A lubrication pump of about 4 kg, filled, has to ride on the flat side of a router's moving gantry leg, but it stands partly beside the leg. Taking the pump's centre line and the underside of its tank's lid as datum, its two M6 fixing holes are 72 mm to either side and 78 mm up, its body stands 5 mm clear of the mounting face, and the leg's 150 mm wide face, of 8 mm steel, has its middle 90 mm to the left. The gantry accelerates at 2 m/s² all day in wood dust, and 60 machines are built a year.

Only the right-hand part of the leg lies behind the pump, so a plate has to carry the pump out past the leg's edge. It is laser cut from 8 mm S235, 166 x 120 mm, then drilled in a jig and painted. At 8 mm it takes full M6 threads for the pump, so no nuts are needed behind the overhang.

Two 6.6 mm holes, one above the other and 40 mm apart, fix it to the leg, 45 mm left of the pump's centre. The pump's weight acts at that lever: 40 N x 45 mm / 40 mm = 45 N sideways on each screw, plus 20 N down, which is little.

The fixing screws sit behind the pump. Low button heads, 3.3 mm high, fit into the 5 mm gap, so the plate goes on first and the pump covers its screws.

The part in FreeCAD (millimetres):

```python
"""Oiler plate."""

import FreeCAD as App
import Part
from FreeCAD import Vector

Y = Vector(0, 1, 0)


def both(size, centre=0):
    return [centre - size, centre + size]


def grid(xs, ys, zs):
    xs, ys, zs = (v if isinstance(v, list) else [v] for v in (xs, ys, zs))
    return [Vector(x, y, z) for x in xs for y in ys for z in zs]


CLEAR = {3: 3.4, 5: 5.5, 6: 6.6, 8: 9, 10: 11, 12: 13.5}
SERVICE_T = 8
OILER_SCREWS = (both(72), 78)
OILER_PLATE_SCREWS = (-45, [-10, 30])


def span(size):
    """Limits of a size: a pair stands as it is, a number is centred."""
    return tuple(sorted(size)) if isinstance(size, tuple) else (-size / 2, size / 2)


def holes(shape, spots, way, d, depth):
    for spot in spots:
        shape = shape.cut(Part.makeCylinder(d / 2, depth, spot, way))
    return shape


def pad(u, v, length, radius):
    """A rectangle with round corners, raised from the XZ plane towards -Y."""
    (u0, u1), (v0, v1) = span(u), span(v)
    low, high = span(length)
    box = Part.makeBox(u1 - u0, high - low, v1 - v0, Vector(u0, -high, v0))
    corners = [e for e in box.Edges
               if abs(e.Vertexes[0].Y - e.Vertexes[-1].Y) > 1e-6]
    return box.makeFillet(radius, corners)


plate = pad(166, (-30, 90), (0, SERVICE_T), 5)
plate = holes(plate, grid(OILER_PLATE_SCREWS[0], 0, OILER_PLATE_SCREWS[1]), -Y, CLEAR[6], SERVICE_T)
plate = holes(plate, grid(OILER_SCREWS[0], 0, OILER_SCREWS[1]), -Y, 6, SERVICE_T)

result = plate
Part.show(result)
```
